An oven door's latch hooks over a keeper that stands out from the cabinet's right side. Please design the piece behind the sheet that the keeper screws into.

The keeper has an M6 thread that reaches 9 mm in from the cabinet's outer face; its first 2 mm are a plain groove. It passes through two steel sheets, together 2.4 mm thick. It is fitted from outside after the cabinet is closed, and can be replaced from there.

Room on the inner sheet, from the keeper's axis: 8.5 mm toward the rear, 11.1 mm toward the front. Insulation starts 12.5 mm inward.

The latch bears on the keeper 4.1 mm outside the cabinet. A 150 N push on the handle, 59 mm from its pivot, presses the keeper down with 150 x 59/33.5 = 264 N. The door's springs add 80 N forward. Surroundings are dry and at about 50 °C. We build 600 ovens a year, with one keeper each.

The two sheets are only 2.4 mm thick and the keeper's groove takes up 2 mm of that, so the sheet itself could hold almost no thread. An 8 mm block behind it engages the remaining 6.6 mm of the M6 thread, about as much as its diameter.

The latch also tries to tilt the keeper. Its 264 N acts 6.5 mm from the block's face, which makes 1.7 N m. The block is therefore longest in the vertical direction: over 30 mm that moment becomes a pair of forces of only 57 N at its ends, which the thin sheet can bear. Across, it is 16 mm wide and keeps 0.5 mm from the sheet's rear edge.

I chose S235 because the block is welded to the cabinet's steel and must stay in place when the keeper is out. It is laser cut with 2 mm corners, then drilled and tapped right through.

The model, in CadQuery:

```python
"""Keeper block."""

import cadquery as cq

BAR_W = 16
BAR_T = 8
BLOCK_L = 30


def plate(w, h, t, corner):
    return cq.Workplane("XY").rect(w, h).extrude(t).edges("|Z").fillet(corner)


result = plate(BAR_W, BLOCK_L, BAR_T, 2).faces(">Z").workplane().hole(6)
```
